The foot of a bracket that carries a probe's turning unit on top of a column. Datum: the column's axis and its top face; Y points toward the probe tip.

- Column: 100 mm across, 64 mm bore, M6 threads on an 82 mm circle at 45° to the axes, and a 4 mm dowel standing 6 mm up at Y 41.
- Upright plate, 136 mm wide: its back lies at Y −61. Screws for M5 come through it at X −40, 0 and 40, height 7; it takes 4 mm dowels at X ±20, same height.
- Two ribs, 14 mm thick, stand on this part at X ±61, their undersides at height 14, with M5 threads at Y −15.

A shelf edge passes 7 mm below the column's top, outside it, 90 mm from its axis as the column turns. The probe loads the joint with 52 N m tipping and 60 N m turning. One per machine, ten a year.

The upright and the ribs need square, flat faces, so I mill the foot from 6061. It is a 14 mm plate: a 136 mm wide bar behind the upright and under the ribs, merged with a 100 mm disc that matches the column. Fillets of 9 mm soften the inner corners between them.

A 3 mm spigot centres it in the 64 mm bore. The column's dowel only stops it turning, so it enters a 4 × 6 mm slot that points at the axis.

Four sunk M6 screws hold it. Turning asks 60 / (4 × 0.041) = 370 N of friction at each, and tipping adds a pull of about 450 N on two of them.

The rib screws go in from below, outside the column. They sit 63 mm from its axis, short of the shelf; only the foot's corner at the upright, 91 mm out, swings over the shelf's edge. The screw heads are sunk 5.5 mm, so nothing hangs down. The edge against the upright has three M5 threads and two reamed dowel holes, with 4.5 mm of metal above and below the threads.

CAD program (build123d, mm):

```python
"""Bracket base."""

import math
from build123d import *

THREAD_PITCH = {3: 0.5, 4: 0.7, 5: 0.8, 6: 1, 8: 1.25}
CLEARANCE = {3: 3.4, 4: 4.5, 5: 5.5, 6: 6.6, 8: 9}
COUNTERBORE = {4: 8, 5: 9.5, 6: 11}
PILOT_PLAY = 0.04
DOWEL_D, DOWEL_L, PIN_LEAD_IN, REAM_STOCK = 4, 12, 0.3, 0.1  # m6 pins, pressed into one part (H7) and a push fit in the other
DOWEL_SLOT_L, DOWEL_DEEP = 6, DOWEL_L / 2 + 1  # one pin or a spigot locates a part; the pin that clocks it sits in a slot that points there
ROTARY_W = 136
RISER_NECK_D = 100
RISER_BORE = 64
RISER_PCD = 82
SPIGOT_L = 3
BRACKET_T = 14
BRACKET_FACE = -75
BRACKET_HEEL = 6
BRACKET_SINK = 5.5
BRACKET_BACK = BRACKET_FACE + BRACKET_T
RIB_X = (ROTARY_W - BRACKET_T) / 2
RIB_SCREW_Y = -15
BASE_SCREWS_X, BASE_DOWELS_X, BASE_SINK = (-40, 0, 40), (-20, 20), 6.5
UP = (0, 0, 1)
DOWN = (0, 0, -1)
BACK = (0, 1, 0)
FRONT = (0, -1, 0)
ABOVE, BELOW = (Align.CENTER, Align.CENTER, Align.MIN), (Align.CENTER, Align.CENTER, Align.MAX)
SIDES = (-1, 1)


def facing(out, points):
    """Places on a face, with z pointing out of it."""
    return [Location(Plane(p, z_dir=out)) for p in points]


def ring(d, count, z, start=0):
    turns = [math.radians(start + k * 360 / count) for k in range(count)]
    return [(d / 2 * math.cos(a), d / 2 * math.sin(a), z) for a in turns]


def rod(d, z0, z1, mode=Mode.ADD):
    with Locations((0, 0, z0)):
        Cylinder(d / 2, z1 - z0, align=ABOVE, mode=mode)


def drilled(places, d, depth, lead_in=0):
    with Locations(*places):
        Cylinder(d / 2, depth, align=BELOW, mode=Mode.SUBTRACT)
        if lead_in:
            Cone(d / 2, d / 2 + lead_in, lead_in, align=BELOW, mode=Mode.SUBTRACT)


def tapped(places, d, depth):
    """Blind threads; the core is drilled three pitches deeper. A through thread is drawn by drilled()."""
    drilled(places, d, depth)
    drilled(places, d - THREAD_PITCH[d], depth + 3 * THREAD_PITCH[d])


def cleared(places, d, depth, sink=0):
    drilled(places, CLEARANCE[d], depth)
    if sink:
        drilled(places, COUNTERBORE[d], sink)


def reamed(places, d=DOWEL_D, depth=DOWEL_DEEP):
    """Blind H7 holes with a lead-in; the drill goes deeper than the reamer."""
    drilled(places, d, depth, PIN_LEAD_IN)
    drilled(places, d - REAM_STOCK, depth + 0.7 * d)


def dowel_slot(place, depth=DOWEL_DEEP, through=False, d=DOWEL_D):
    """Along x of place, H7 across, with a lead-in at each mouth."""
    length = d + DOWEL_SLOT_L - DOWEL_D
    with BuildSketch(Plane(place)) as slot:
        SlotOverall(length, d)
    extrude(slot.sketch, amount=-depth, mode=Mode.SUBTRACT)
    for end in [place] + [place * Pos(0, 0, -depth) * Rot(180, 0, 0)] * through:
        with BuildSketch(Plane(end)) as lead_in:
            SlotOverall(length + 2 * PIN_LEAD_IN, d + 2 * PIN_LEAD_IN)
        extrude(lead_in.sketch, amount=-PIN_LEAD_IN, taper=45, mode=Mode.SUBTRACT)


BASE_HOLES = facing(UP, ring(RISER_PCD, 4, BRACKET_T, 45))
RIB_FEET = facing(DOWN, [(s * RIB_X, RIB_SCREW_Y, 0) for s in SIDES])
BASE_DOWELS = facing(FRONT, [(x, BRACKET_BACK, BRACKET_T / 2) for x in BASE_DOWELS_X])
BASE_SLOT = Location(Plane((0, RISER_PCD / 2, 0), x_dir=BACK, z_dir=DOWN))

with BuildPart() as base:
    with BuildSketch() as plan:
        with Locations((0, BRACKET_BACK)):
            Rectangle(ROTARY_W, BRACKET_HEEL - BRACKET_BACK, align=(Align.CENTER, Align.MIN))
        Circle(RISER_NECK_D / 2)
        fillet([v for v in plan.vertices() if abs(v.X) < RISER_NECK_D / 2], 9)
    extrude(amount=BRACKET_T)
    rod(RISER_BORE - PILOT_PLAY, -SPIGOT_L, 0)
    cleared(BASE_HOLES, 6, BRACKET_T, BASE_SINK)
    cleared(RIB_FEET, 5, BRACKET_T, BRACKET_SINK)
    reamed(BASE_DOWELS)
    dowel_slot(BASE_SLOT)
    tapped(facing(FRONT, [(x, BRACKET_BACK, BRACKET_T / 2) for x in BASE_SCREWS_X]), 5, 13)

result = base.part
```
